- Two of these plates, 30.4 mm apart, form each bell crank in a pallet truck's lift. The crank carries a fork's heel and pulls the rod to its roller.
- Datum: fixed pivot at (0, 0), a 20 mm pin held in the crank.
- Cross tube, 48.3 mm in diameter, welded through both cranks at (70, 0).
- Heel pivot at (165, 0) and rod pivot at (188.8, 34): 25 mm greased pins in bushes 28 mm outside and 25 mm long.
- A sleeve, 36 mm outside, joins the two plates round the heel pivot.
- Worst load, forks down: the rod pulls 50 kN per crank, away from the fixed pivot. The heel pushes back with nearly as much; the fixed pivot takes about 8 kN.
- The crank swings 44.5° in all.
- Required: 2400 a year.

Nearly all the force runs between two pivots 41.5 mm apart, so those bores decide the plate. Each bush bears 25 kN on 25 x 25 mm, or 40 MPa. A 25.4 mm plate houses it whole, and S355 takes the welds.

Round the rod's bush I leave 6 mm of steel, because the rod pulls toward the free edge: 25 kN / (2 x 6 x 25.4) = 82 MPa. Round the heel's bush 5 mm is enough, since that pin pushes into the body of the plate.

The lightly loaded fixed pivot has a plain 20 mm bore. The tube's hole is 49.3 mm, inside a boss of 34 mm radius that leaves room for the seam. Ordinary 48.3 mm tube may be 0.5 mm oversize: at 48.8 mm it is 0.1 mm too big for a 48.7 mm hole, but slides into this one with 0.5 mm to spare. Straight tangents join the four bosses.

The outline is cut from plate. The bushes' seats are bored through each pair after its sleeve is welded in, and all pivots are reamed in line once the tube joins both cranks.

The part in build123d (millimetres):

```python
"""Crank plate."""

import math
from build123d import *

T25 = 25.4
LINK_L = 165
BOSS_R = 20
CRANK_ARM, CRANK_ANGLE, HEEL_BOSS = 41.5, 125, 19
TUBE = (48.3, 5)
TUBE_AT = 70
TUBE_BOSS = 34
PIN_D = 20
PIVOT_SEAT = 28
LEAD_IN = 0.5  # chamfer at the mouths of bores
EYE = (20, 36, 92)


def polar(radius, degrees):
    return Vector(radius * math.cos(math.radians(degrees)), radius * math.sin(math.radians(degrees)))


def heading(v):
    return math.degrees(math.atan2(v.Y, v.X))


def outline(*corners):
    """A face stretched round corners (x, y) and bosses (x, y, radius), given anticlockwise."""
    spots = [(Vector(c[0], c[1]), c[2] if len(c) > 2 else 0) for c in corners]
    ways = [heading(q - p) - math.degrees(math.acos((r - s) / (q - p).length)) for (p, r), (q, s) in zip(spots, spots[1:] + spots[:1])]
    with BuildSketch() as sketch:
        with BuildLine():
            for k, (p, r) in enumerate(spots):
                q, s = spots[(k + 1) % len(spots)]
                if r:
                    CenterArc(p, r, ways[k - 1], (ways[k] - ways[k - 1]) % 360)
                Line(p + polar(r, ways[k]), q + polar(s, ways[k]))
        make_face()
    return sketch.sketch


def facing(point, normal, x_dir=None):
    return Location(Plane(point, x_dir=x_dir, z_dir=normal))


def across(point, y, side=1):
    """A place on a pin's axis, from the side view's (x, z); z points toward the side."""
    return facing((point.X, y, point.Y), (0, side, 0), (1, 0, 0))


def plate_with_bores(face, t, bores, d, seats=()):
    """A lug or link: a plate about y = 0, reamed for pins or bushes at the bores (x, z), and bored for the greased bushes at the seats."""
    with BuildPart() as plate:
        with BuildSketch(Plane.XZ):
            add(face)
            for spots, size in ((bores, d), (seats, PIVOT_SEAT)):
                if spots:
                    with Locations(*spots):
                        Circle(size / 2, mode=Mode.SUBTRACT)
        extrude(amount=t / 2, both=True)
        chamfer(plate.edges().filter_by(GeomType.CIRCLE).filter_by(lambda e: e.is_closed), LEAD_IN)
    return plate.part


CRANK_SEATS = [Vector(LINK_L, 0), Vector(LINK_L, 0) + polar(CRANK_ARM, 180 - CRANK_ANGLE)]

arm = CRANK_SEATS[1]
with BuildPart() as plate:
    add(plate_with_bores(outline((0, 0, BOSS_R + 2), (TUBE_AT, 0, TUBE_BOSS), (LINK_L, 0, HEEL_BOSS), (arm.X, arm.Y, EYE[0])), T25, [(0, 0)], PIN_D, CRANK_SEATS))
    with Locations(across(Vector(TUBE_AT, 0), 0)):
        Hole(TUBE[0] / 2 + 0.5)  # ordinary tube may be 0.5 mm oversize in diameter, and must still slide in

result = plate.part
```
